Design the top of a lifted platform, on which a turning column for a long boom is bolted.

The turning axis is x = y = 0. Supports, all level, are a beam from x = −130 to −70, two arms at y = −341 to −281 and y = 70 to 130, and a plate edge at x = 270 to 282 mm. The column's foot has eight M10 bolts on a 150 mm circle, the first at 22.5° from x, and two more at x = ±28, y = −262. A 105 mm spigot below the foot enters 8 mm deep and sets the position; a shaft continues below.

The boom brings 1.2 kN m and 2 kN of weight. M4 screws hold a distributor at (120, 65) and (260, 65) and an earth lead at (200, −272). A cable must pass down between column and plate edge. Two a year.

The foot can only be bolted from above if the threads are in the deck itself, and that settles the thickness: 12 mm gives an M10 eight turns. With eight bolts at 75 mm radius, 1.2 kN m pulls the worst one with 2 × 1.2 × 10⁶ / (8 × 75) = 4 kN, before the two outer bolts help.

The plate is S235, laser-cut to 383 × 401 mm, then drilled and tapped in a jig. Its edges end partway across the beam, the arms and the plate edge, so each support leaves a ledge for a fillet weld. The 105.4 mm hole locates the spigot with 0.2 mm of play all round.

A 120 × 271 mm window on the plate-edge side passes the cable and saves about 3 kg. The finished deck weighs 10.5 kg.

The model, in CadQuery:

```python
"""Deck."""

import math
import cadquery as cq

FACE_X = 282
BEAM_X = -70
ARM_Y = (-281, 70)
DECK_T = 12
DECK_DISTRIBUTOR = (190, 65)
TURRET_BOLT_R = 75
COLUMN_PILOT = 105
TURRET_BOLTS = [(TURRET_BOLT_R * math.cos(a), TURRET_BOLT_R * math.sin(a)) for a in (math.radians(22.5 + 45 * k) for k in range(8))]
TOE_BOLTS = [(-28, -262), (28, -262)]
SPLITTER_EARS = 140
DECK_EARTH = (200, -272)


def plate(u0, u1, v0, v1, t, r):
    """A flat piece on z = 0, its corners rounded to r."""
    return (
        cq.Workplane("XY", origin=(u0, v0, 0))
        .box(u1 - u0, v1 - v0, t, centered=False)
        .edges("|Z")
        .fillet(r)
    )


y0, y1, x1 = ARM_Y[0] - 20, ARM_Y[1] + 30, FACE_X - 4
ears = [(DECK_DISTRIBUTOR[0] + s * SPLITTER_EARS / 2, DECK_DISTRIBUTOR[1]) for s in (-1, 1)]

window = plate(115, 235, y0 + 60, y1 - 70, DECK_T, 10)

result = (
    plate(BEAM_X - 35, x1, y0, y1, DECK_T, 8)
    .cut(window)
    .faces(">Z")
    .workplane(origin=(0, 0, DECK_T))
    .pushPoints([(0, 0)])
    .hole(COLUMN_PILOT + 0.4)
    .pushPoints(TURRET_BOLTS + TOE_BOLTS)
    .hole(10)
    .pushPoints([DECK_EARTH, *ears])
    .hole(4)
)
```
